A robot's cable bundle, about 16 mm thick, rises through its hollow first joint and twists by up to 165° each way. Around it a steel shaft spins at up to 2,800 rpm, and this part must keep the two apart. Heights count from a fixed ledge in the base, which has a 64 mm hole and lies at the bottom of an 80 mm bore. A fixed ring with a 73 mm bore comes down on the part at 3 mm and reaches up to 18.5. The spinning shaft has a 52 mm bore from 19 to 98 mm, followed by a pulley with a 48 mm bore that ends at 118.5. Wires must not touch either. Grease is present. 300 a year.

The part stands still between greased, moving wires and a fast shaft, so it should be slippery and soft on insulation. I turn it from acetal, which needs no coating.

The tube is 46 mm outside and 40 inside. That leaves 1 mm all round in the pulley and ample room for the bundle. It ends 125 mm above the ledge, 6.5 mm past the pulley, to keep the wires off the spinning rim of the bore.

A 3 mm collar, 78 mm across, lies on the ledge under the fixed ring. It holds the tube square without screws. Above the collar a step of 72.84 mm fits the ring's 73 mm bore and centres the sleeve. The lower mouth opens from 40 to 48 mm and the upper one is chamfered, because the wires bend and rub there.

CAD program (CadQuery, mm):

```python
"""Cable sleeve, upright; z = 0 is the top of its collar, 3 mm above the ledge."""

import cadquery as cq

MAIN_GEAR_RECESS, MAIN_GEAR_SHAFT = 80, 70
SLEEVE_D, SLEEVE_BORE, SLEEVE_L = 46, 40, 122

RING_PLAY = 3
SLEEVE_COLLAR_T = 3
SLEEVE_PROFILE = [
    (SLEEVE_BORE / 2, 1),
    (SLEEVE_BORE / 2 + 4, -SLEEVE_COLLAR_T),
    (MAIN_GEAR_RECESS / 2 - 1, -SLEEVE_COLLAR_T),
    (MAIN_GEAR_RECESS / 2 - 1, 0),
    ((MAIN_GEAR_SHAFT + RING_PLAY) / 2 - 0.08, 0),
    ((MAIN_GEAR_SHAFT + RING_PLAY) / 2 - 0.08, 11),
    ((MAIN_GEAR_SHAFT + RING_PLAY) / 2 - 1, 12),
    (SLEEVE_D / 2, 12),
    (SLEEVE_D / 2, SLEEVE_L),
    (SLEEVE_BORE / 2 + 1.5, SLEEVE_L),
    (SLEEVE_BORE / 2, SLEEVE_L - 3),
]

result = (
    cq.Workplane("XZ")
    .polyline(SLEEVE_PROFILE)
    .close()
    .revolve(360, (0, 0), (0, 1))
)
```
